- One side of a panning camera head: it clamps the pan servo and carries one end of the tilt axis.
- Datum: pan axis on the deck; x left, y rearward, z up. This part lies at x below 0.
- The opposite half meets it at x 0, with pilots for 2 x 12 tapping screws at (y, z) = (-20.3, 19.8) and (9.3, 19.8).
- Servo case: 12 wide, y -17.1 to 5.9. Flange: y -21.7 to 10.5, z 14.6 to 17.
- Tilt axis: y 15.5, z 45.4. The platform's ear has its inner face at x -15.7, with a 4.1 mm hole 1.9 deep. The tilt servo's case ends at x -12.5, and the heads of its cover screws at x -12.6.
- The platform's underside, 6.1 mm off the axis, swings from 17° nose-down to 103° up.
- Fixed lamps, 3.2 mm balls centred at z 12.1, stand 27.0 and 27.9 mm from the pan axis.
- Two fixed cable glands, 7.2 mm across at z 11.8 and tapering to 6.4 mm at z 19.3, are centred 33.6 mm from the pan axis.
- Pan stall 0.147 N m; tilting mass 38 g.
- 6,000 a year.

Nylon suits this half, because one moulding has to be a clamp, an arm and a bearing pin. The box runs from z 13 to 21.8. Its pocket traps the servo's flange, and the case has 0.15 mm of play at each end. Stall presses on the seat with about 0.147 / 0.023 = 6.4 N. The screw heads seat at x -7.5, in wells sunk 3.5 mm into the box's side, which leaves 4.5 mm of thread for the other half.

The arm leans out past the tilt servo, about 1.75 mm thick there and 2 mm where it stands upright. Only 3.2 mm is free between that servo and the ear, so the arm ends in a 2.7 mm lobe, 0.3 mm from one (0.2 from its screw heads) and 0.2 from the other. A 3.9 mm pin on the lobe reaches 1.8 mm into the ear. The arm's top stays about 2 mm under the platform at its lowest.

The box's lower front corner has a 2 mm radius, and passes the nearer lamp by about 0.7 mm. With a radius of 0.6 mm it would pass by only about 0.15 mm. The case's play can take up to 0.1 mm, and nylon's swelling in ordinary air moves the corner out by some 0.006 x 25.7 = 0.15 mm, so the sharper corner could strike the lamp. The rounder one keeps about 0.7 - 0.1 - 0.15 = 0.45 mm, and leaves 1.4 mm of wall at the corner of the flange's pocket. The other half's designer is asked for the same 2 mm, so that the joint has no step.

Half of a small tab stands at the front, with half of its 2 mm hole in the joint face. Its outer corner passes the cable glands by about 0.4 mm.

The model, in CadQuery:

```python
"""Right yoke."""

import math
import cadquery as cq

PIN_DRAFT = 0.5
PLAY = 0.15
LEAD_IN = 0.3
SERVO_L = 23
SERVO_W = 12
SERVO_SHORT = 5.9
FLANGE_Z = 16
FLANGE_H = 2.4
FLANGE_L = 32.2
SPLINE_END = 29
SERVO_MID = SERVO_L / 2 - SERVO_SHORT
HORN_WEB = 1
BASE_H = 3
PAN_SERVO_Z = BASE_H + HORN_WEB + SPLINE_END      # heights of the yoke count from the deck's top
YOKE_HALF_W, YOKE_FRONT, YOKE_REAR, YOKE_LOW, YOKE_HIGH = 11, -23.5, 12.4, 13, 21.8
ARM_IN, ARM_OUT, ARM_FOOT, ARM_ROOT = 15.5, 17.5, 25, 19
YOKE_SCREWS, YOKE_SCREW_Z, YOKE_SCREW_X, YOKE_WALL = (-20.3, 9.3), 19.8, 7.5, 1.7
PAN_SEAT = (SERVO_SHORT - SERVO_L - PLAY, SERVO_SHORT + PLAY)
NOSE_TAB_L, NOSE_TAB_HALF_W, NOSE_TAB_Z, NOSE_HOLE_Y = 5.5, 7.3, (16.8, 19.2), YOKE_FRONT - 2.8
TILT_Y = 15.5
TILT_Z = 45.4
TILT_SERVO_X = ARM_OUT - HORN_WEB - SPLINE_END
PIVOT_D = 4
PIVOT_L = 1.8
EAR_X = -15.7


def boss(spots, d, x0, x1, draft=PIN_DRAFT):
    """Round bosses or holes along x, d across at x0 and narrowing toward x1."""
    length = abs(x1 - x0)
    cone = cq.Solid.makeCone(
        d / 2,
        d / 2 - length * math.tan(math.radians(draft)),
        length,
        cq.Vector(0, 0, x0),
        cq.Vector(0, 0, x1 - x0),
    )
    return cq.Workplane("YZ").pushPoints(spots).eachpoint(lambda loc: cone.moved(loc), True)


def pad(ys, zs, x1, draft=PIN_DRAFT):
    """A rectangular pad or pocket between the limits ys and zs at x = 0, narrowing toward x1."""
    less = abs(x1) * math.tan(math.radians(draft))
    w, h = ys[1] - ys[0], zs[1] - zs[0]
    return (
        cq.Workplane("YZ", origin=(0, sum(ys) / 2, sum(zs) / 2))
        .rect(w, h)
        .workplane(offset=x1)
        .rect(w - 2 * less, h - 2 * less)
        .loft(ruled=True)
    )


YOKE_SCREW_SPOTS = [(y, YOKE_SCREW_Z) for y in YOKE_SCREWS]
TILT_AT = (TILT_Y, TILT_Z)

# The arm's section as (x, z): it leans out from the box, then stands upright.
yoke_flare = [
    (-(YOKE_HALF_W - 2.6), YOKE_HIGH - 0.3),
    (-(YOKE_HALF_W - 0.5), YOKE_HIGH - 1.2),
    (-ARM_OUT, ARM_FOOT - 0.7),
    (-ARM_OUT, 55),
    (-ARM_IN, 55),
    (-ARM_IN, ARM_FOOT + 0.2),
]


def box_section(plane, less):
    """The box's section as (y, z), drawn in by less."""
    front, rear = YOKE_FRONT + less, YOKE_REAR - less
    low, high = YOKE_LOW + less, YOKE_HIGH - lean + less
    # the lower front corner is rounded to clear the lamps as the head pans
    return (
        plane.moveTo(front, high)
        .lineTo(front, low + 2)
        .tangentArcPoint((2, -2))
        .lineTo(rear - 2, low)
        .tangentArcPoint((2, 2))
        .lineTo(rear, high)
        .close()
    )


def yoke_half(arm):
    """Box, nose tab and arm of one half; the origin is on the pan axis, on the deck."""
    flange_ends = (-SERVO_MID - FLANGE_L / 2 - PLAY, -SERVO_MID + FLANGE_L / 2 + PLAY)
    flange = PAN_SERVO_Z - FLANGE_Z - FLANGE_H - PLAY / 2, PAN_SERVO_Z - FLANGE_Z + PLAY / 2
    wing = cq.Workplane("XZ").polyline(yoke_flare).close().extrude(40, both=True).intersect(arm)
    box = box_section(cq.Workplane("YZ"), 0).workplane(offset=-YOKE_HALF_W)
    nose_hole = (
        cq.Workplane("XY", origin=(0, NOSE_HOLE_Y, YOKE_LOW))
        .circle(2 / 2)
        .extrude(YOKE_HIGH - YOKE_LOW)
    )
    return (
        box_section(box, lean)
        .loft(ruled=True)
        .union(pad((YOKE_FRONT - NOSE_TAB_L, YOKE_FRONT + 1), NOSE_TAB_Z, -NOSE_TAB_HALF_W))
        .cut(nose_hole)
        .union(wing)
        .union(boss(YOKE_SCREW_SPOTS, 5.5, -(YOKE_HALF_W - 0.5), 0))
        .cut(pad(PAN_SEAT, (0, 60), -(SERVO_W + PLAY) / 2))
        .cut(pad(flange_ends, flange, -(SERVO_W / 2 + 0.3)))
        .cut(pad(PAN_SEAT, (flange[0], YOKE_HIGH - YOKE_WALL), -(YOKE_HALF_W - YOKE_WALL)))
    )


LOBE_OUT, LOBE_IN = EAR_X + 0.2, TILT_SERVO_X - 0.3
lean = YOKE_HALF_W * math.tan(math.radians(PIN_DRAFT))

peak = (5.6, TILT_Z + 1.2)
arm = (
    cq.Workplane("YZ")
    .polyline([(YOKE_FRONT, ARM_ROOT), (YOKE_FRONT + 1, ARM_FOOT), peak, (8.5, TILT_Z - 5), (8.5, ARM_ROOT)])
    .close()
    .extrude(-(ARM_OUT + 1))
    .edges("|X")
    .edges(">Z")
    .fillet(1.2)
)

lobe = (
    cq.Workplane("YZ")
    .workplane(offset=LOBE_OUT)
    .polyline([(-2, TILT_Z - 7), peak, (TILT_Y, TILT_Z + 4.2), (TILT_Y, TILT_Z - 4.2), (8.5, TILT_Z - 10.5), (3, TILT_Z - 10.5)])
    .close()
    .extrude(LOBE_IN - LOBE_OUT)
)
ear = cq.Workplane("YZ", origin=(LOBE_OUT, *TILT_AT)).circle(8.6 / 2).extrude(LOBE_IN - LOBE_OUT)
pivot = (
    cq.Workplane("YZ", origin=(LOBE_OUT, *TILT_AT))
    .circle((PIVOT_D - 0.1) / 2)
    .extrude(EAR_X - PIVOT_L - LOBE_OUT)
    .faces("<X")
    .edges()
    .chamfer(LEAD_IN)
)

yoke = (
    yoke_half(arm)
    .union(lobe)
    .union(ear)
    .union(pivot)
    .cut(boss(YOKE_SCREW_SPOTS, 2.2, 0, -YOKE_HALF_W))
    .cut(boss(YOKE_SCREW_SPOTS, 4.15, -ARM_OUT, -YOKE_SCREW_X))
)

result = yoke
```
